Four antenna dividers need a fixed place under a drone, where a technician can reach their test sockets from above.
- Support: two 20 mm brace tubes at right angles, each with an M4 screw 188 mm from where their axes cross. The seats are level.
- Each divider has a body 20 x 10 x 8 mm below the panel and a 6.35 mm threaded socket rising through it, held by a 10 mm nut. The long side of the body lies across the strip.
- Fingers must get round each 10 mm cap without touching the next.
- A finger pressing a cap on gives 20 N.
- The part also ties the two braces together, with up to 500 N of tension.
- The rotors turn at 30 to 38 Hz and have two blades each, so they shake the drone at 30 to 38 and at 60 to 76 Hz. The strip must not resonate there. A divider weighs 14 g with its nut and cap.
- Rain and mud; 60 a year.

I make the panel and the tie one flat piece, laser cut from 4 mm 5052 sheet and painted. The screw holes are 188 x √2 = 265.9 mm apart, with rounded ends 16 mm wide round them.

Over the middle 120 mm the strip widens to 30 mm. That covers the 20 mm divider bodies with 5 mm to spare on each side. Four 6.5 mm holes at 25 mm pitch leave 15 mm between caps for fingers.

The push on a cap governs the stress, since a flat strip is weak in bending. With 20 N on an inner cap, the section through its socket hole carries 1.3 N m on 62.7 mm³, or 21 MPa. With 20 N on an outer cap, the 16 mm neck beside it sees about 22 MPa. Tension adds only 11 MPa at the screw holes.

Vibration sets the thickness. In 2 mm sheet the strip's middle would have a stiffness of 3.1 N/mm and a moving mass of about 69 g, dividers included. On ends that can tilt, that gives √(3100 / 0.069) / 2π = 34 Hz, right among the rotors' 30 to 38 Hz. Ends clamped hard would only raise it to about 66 Hz, where the blades beat. In 4 mm sheet, eight times the stiffness on about 88 g gives √(24800 / 0.088) / 2π = 84 Hz on ends that can tilt, and more on clamped ones: above the 76 Hz at which the blades' beat ends.

The M4 screws at the strip's ends must be 35 mm long, since 30 mm ones would end inside their lock nuts. The dividers' 14 mm sockets still stand 7 mm out of their 3 mm nuts, enough for a cap or a test plug.

The model, in FreeCAD:

```python
"""Connector strip. It runs along Y; the origin is on its underside, midway between the screw holes, 132.9 mm out from where the braces' axes cross."""

import math
import FreeCAD as App
import Part
from FreeCAD import Vector

STRIP_T = 4  # keeps its first bending mode above the blades' beat
CLEAR = {3: 3.4, 4: 4.5, 5: 5.5, 6: 6.6}
STAY_X = 188
STAY_W = 16
STRIP_W = 30
STRIP_L = 120
COAX_PITCH = 25
COAX_COUNT = 4
STAY_L = STAY_X * math.sqrt(2)
COAX_HOLES = [Vector(0, (k - (COAX_COUNT - 1) / 2) * COAX_PITCH, 0) for k in range(COAX_COUNT)]


def holes(places, d):
    """Cylinders for round holes through the strip."""
    return [Part.makeCylinder(d / 2, STRIP_T + 2, p - Vector(0, 0, 1)) for p in places]


STAY_HOLES = [Vector(0, s * STAY_L / 2, 0) for s in (-1, 1)]

r = STAY_W / 2
y = STAY_L / 2
slot = Part.Wire([
    Part.LineSegment(Vector(r, -y, 0), Vector(r, y, 0)).toShape(),
    Part.Arc(Vector(r, y, 0), Vector(0, y + r, 0), Vector(-r, y, 0)).toShape(),
    Part.LineSegment(Vector(-r, y, 0), Vector(-r, -y, 0)).toShape(),
    Part.Arc(Vector(-r, -y, 0), Vector(0, -y - r, 0), Vector(r, -y, 0)).toShape(),
])
stay = Part.Face(slot).extrude(Vector(0, 0, STRIP_T))

plate = Part.makeBox(STRIP_W, STRIP_L, STRIP_T, Vector(-STRIP_W / 2, -STRIP_L / 2, 0))
plate = plate.makeFillet(4, [e for e in plate.Edges if e.BoundBox.ZLength > STRIP_T / 2])

strip = plate.fuse(stay).removeSplitter()
strip = strip.cut(holes(STAY_HOLES, CLEAR[4]) + holes(COAX_HOLES, 6.5))

result = strip
Part.show(result)
```
